Please design the housing that swings in a robot's forearm fork and carries the tool drive. The datum is where the swing axis (y, left positive) crosses the tool axis (x, forward).

The fork's pads stand at y ±34.5. On the left, the swing gear's 62 mm ring seats at y 16, with six M3 on a 56 mm circle. On the right sits a ball bearing, 26 mm by 5 wide with a 28 by 1 mm flange, its outer face at y −33.5.

The tool gear bolts to a face at x 45: a 65 mm ring with eight M2.5 on 58.5 mm. Behind it a 48 mm body reaches 12 mm in. Its 25 mm square motor runs back to x −39, under a separate 2.2 mm cap with M2.5 screws at x −23, z ±21. Three thin leads coil on the right, inside; a clip holds them at x 0, z −16, and one of them, the earth, ends on a lug at x 12.5, z 12.5, each under an M3 screw on a seat at y −23.

It swings ±120° with up to 11 N m, and may warm to 60 °C. We build 500 a year.

Two crossing cylinders follow from the two axes: a barrel 75 mm across and 67 wide, which clears each fork pad by 1 mm, and a 65 mm nose that matches the tool gear's ring.

It is sand-cast in A356-T6 round one core, then milled from four sides. The core leaves a room 61 mm across, closed on the right by a 4 mm wall, where the leads coil. A way of 31 by 28 mm lets the motor through. The barrel wall is 7 mm round the room and 6.5 round the swing gear's seat; where the outside is sunk to let the cap lie flush, these fall to about 3.8 and 3.3. Between that seat and the tool gear's pocket, 1.7 mm is left at the thinnest.

The bearing seat runs right through, so it can be bored in line with the gear's seat. It is 0.015 mm tight. Warming by 40 °C opens aluminium over a steel ring of 26 mm by about 0.010, so the ring stays held.

The tool gear's pocket is 12.3 mm deep, which leaves 0.3 behind the body, so the gear's ring seats on the nose face.

The model, in CadQuery:

```python
"""Wrist. J5 is the swing axis, J6 the tool axis."""

import math
import cadquery as cq

WALL = 4
STOCK = 2
COVER_WALL = 2.2
COVER_GAP = 1
WELL_D, BOSS_D = 8, 10
LEAD_IN = 0.5
PILOT_PLAY = 0.04
PITCH = {2.5: 0.45, 3: 0.5}
INDEX_X, INDEX_D, INDEX_LENGTH = 37, 3.4, 7.5
WRIST_R, WRIST_HALF, NOSE_D, NOSE_END = 37.5, 33.5, 65, 45
CAP_HALF = 23
CAP_EDGE = 2
CAP_CORNER = 7
CAP_SEAT = 23
CAP_SCREWS = [(0, -21), (0, 21)]
RING_BOLTS = 58.5
J6_SPLINE_D = 48
J6_SPLINE_T = 6
J6_ADAPTER_T = 6
EIGHT = [22.5 + 45 * k for k in range(8)]
SIX = [45, 90, 135, 225, 270, 315]
SIZE_11_D, SIZE_11_BOLTS, SIZE_11_LENGTH = 62, 56, 18.5
B6803_D, B6803_WIDTH = 26, 5
B6803_GRIP = 0.015  # of the outer ring, which keeps it tight in aluminium to 60 C
B6803_FLANGE = 1  # its height and width
J5_FACE = 34.5
WRIST_CLIP_AT = (0, -23, -16)
EARTH_AT = (12.5, -23, 12.5)


def polar(r, angle):
    return r * math.cos(math.radians(angle)), r * math.sin(math.radians(angle))


def bolt_circle(d, angles):
    return [polar(d / 2, a) for a in angles]


FRONT = (1, 0, 0)
REAR = (-1, 0, 0)
LEFT = (0, 1, 0)
RIGHT = (0, -1, 0)


def facing(way, x=0, y=0, z=0):
    """The workplane through a point whose normal looks that way."""
    x_dir = (0, way[0], 0) if way[0] else (1, 0, 0)
    return cq.Workplane(cq.Plane(origin=(x, y, z), xDir=x_dir, normal=way))


def rod(at, d, z0, z1):
    return at.workplane(offset=z0).circle(d / 2).extrude(z1 - z0)


def turned(at, profile, points=((0, 0),)):
    """A profile of (radius, height) revolved about the workplane's normal, at each point."""
    solid = cq.Workplane("XZ").polyline(profile).close().revolve(360, (0, 0, 0), (0, 1, 0)).val()
    return at.pushPoints(list(points)).eachpoint(lambda loc: solid.moved(loc), True)


def fitted_bore(at, d, depth):
    """A bore with a lead-in at its mouth."""
    r = d / 2
    return turned(at, [(0, -depth), (r, -depth), (r, -LEAD_IN), (r + LEAD_IN, 0), (0, 0)])


DRILL_POINT = math.tan(math.radians(20))


def tapped(at, d, depth, points=((0, 0),)):
    """Threads, each with the deeper hole of its drill."""
    drill, drilled = d - PITCH[d], depth + 2 * PITCH[d]
    tip = drill / 2 * DRILL_POINT
    profile = [(0, -drilled - tip), (drill / 2, -drilled), (drill / 2, -depth), (d / 2, -depth), (d / 2, 0), (0, 0)]
    return turned(at, profile, points)


left, right = facing(LEFT), facing(RIGHT)
left_face, right_face = facing(LEFT, y=WRIST_HALF), facing(RIGHT, y=-WRIST_HALF)
nose_face, cap_face = facing(FRONT, NOSE_END), facing(REAR, -CAP_SEAT)
clip_seat, earth_seat = facing(LEFT, *WRIST_CLIP_AT), facing(LEFT, *EARTH_AT)
reducer_seat = J5_FACE - SIZE_11_LENGTH

# What the wrist cap takes of the barrel: its rear half, with cut corners.
x, y, c = COVER_GAP - CAP_EDGE, CAP_HALF + COVER_GAP, CAP_CORNER
cap_room = (
    cq.Workplane("XY", origin=(0, 0, -50))
    .polyline([(x, c - y), (x, y - c), (x - c, y), (-60, y - 2), (-60, 2 - y), (x - c, -y)])
    .close()
    .extrude(100)
    .cut(rod(left, 2 * (WRIST_R - COVER_WALL - COVER_GAP), -40, 40))
)

# A barrel on J5 and a nose on J6, sunk where the cap lies.
wrist = (
    rod(left, 2 * WRIST_R, -WRIST_HALF - STOCK, WRIST_HALF + STOCK)
    .union(rod(facing(FRONT), NOSE_D, 0, NOSE_END + STOCK))
    .cut(cap_room)
)

# A rib that lines up with its twin on the fork's left cheek at J5's zero.
index_rib = turned(
    facing(RIGHT, INDEX_X, WRIST_HALF + STOCK),
    [(0, 0), (INDEX_D / 2, 0), (INDEX_D / 3, INDEX_LENGTH), (0, INDEX_LENGTH)],
)
wrist = wrist.union(index_rib)

# The hollow, around the cast hubs, the cap's lugs and the bosses.
hollow = (
    rod(left, 61, WALL - WRIST_HALF, 10)
    .cut(rod(left, 66, reducer_seat - 7, WRIST_HALF - 1))
    .cut(rod(right, B6803_D + 10, WRIST_HALF - B6803_WIDTH - 3, WRIST_HALF + STOCK))
)
for _, z in CAP_SCREWS:
    lug = cq.Workplane("XY", origin=(-40, -5, z - 5)).box(50 - CAP_SEAT, 17, 10, centered=False)
    hollow = hollow.cut(lug)
for seat in (earth_seat, clip_seat):
    hollow = hollow.cut(rod(seat, WELL_D, -8, STOCK))
wrist = wrist.cut(hollow)

# The rooms cored in the hubs and the nose.
wrist = (
    wrist.cut(rod(left, SIZE_11_D - 2 * STOCK, reducer_seat + STOCK, WRIST_HALF + 3))
    .cut(rod(left, SIZE_11_D - 16, reducer_seat - 8, reducer_seat + 3))
    .cut(rod(right, B6803_D - 5, WRIST_HALF - B6803_WIDTH - 4, WRIST_HALF + 3))
)
motor_way = cq.Workplane("XY").box(90, 31, 28).edges("|X").fillet(3).translate((0, -1.5, 0))
wrist = wrist.cut(motor_way)  # the J6 motor's way
wrist = wrist.cut(rod(nose_face, J6_SPLINE_D - 2 * STOCK, STOCK - J6_SPLINE_T - J6_ADAPTER_T, 5))

# J5: reducer on the left, flanged support bearing on the right.
wrist = (
    wrist.cut(rod(left_face, 2 * WRIST_R + 3, 0, STOCK + 1))
    .cut(fitted_bore(left_face, SIZE_11_D + PILOT_PLAY, SIZE_11_LENGTH - 1))
    .cut(tapped(facing(LEFT, y=reducer_seat), 3, 9.5, bolt_circle(SIZE_11_BOLTS, SIX)))
    .cut(rod(right_face, 2 * WRIST_R + 3, 0, STOCK + 1))
    .cut(rod(right_face, B6803_D + 2 * B6803_FLANGE + 1, -B6803_FLANGE, 0))
    .cut(fitted_bore(facing(RIGHT, y=B6803_FLANGE - WRIST_HALF), B6803_D - B6803_GRIP, 12))
)

# J6: the nose's face, the reducer's seat and its threads.
wrist = (
    wrist.cut(rod(nose_face, NOSE_D + 3, 0, STOCK + 0.5))
    .cut(fitted_bore(nose_face, J6_SPLINE_D + PILOT_PLAY, J6_SPLINE_T + J6_ADAPTER_T + 0.3))
    .cut(tapped(nose_face, 2.5, 6.5, bolt_circle(RING_BOLTS, EIGHT)))
)

# The cap's seats and threads.
wrist = wrist.cut(cap_face.pushPoints(CAP_SCREWS).circle(11 / 2).extrude(9))
wrist = wrist.cut(tapped(cap_face, 2.5, 7, CAP_SCREWS))

# A bare seat, masked against paint, and a thread that holds nothing but the link's earth lugs; the clip's are alike.
for seat in (earth_seat, clip_seat):
    wrist = wrist.cut(rod(seat, BOSS_D, 0, STOCK + 1)).cut(tapped(seat, 3, 6))

result = wrist
```
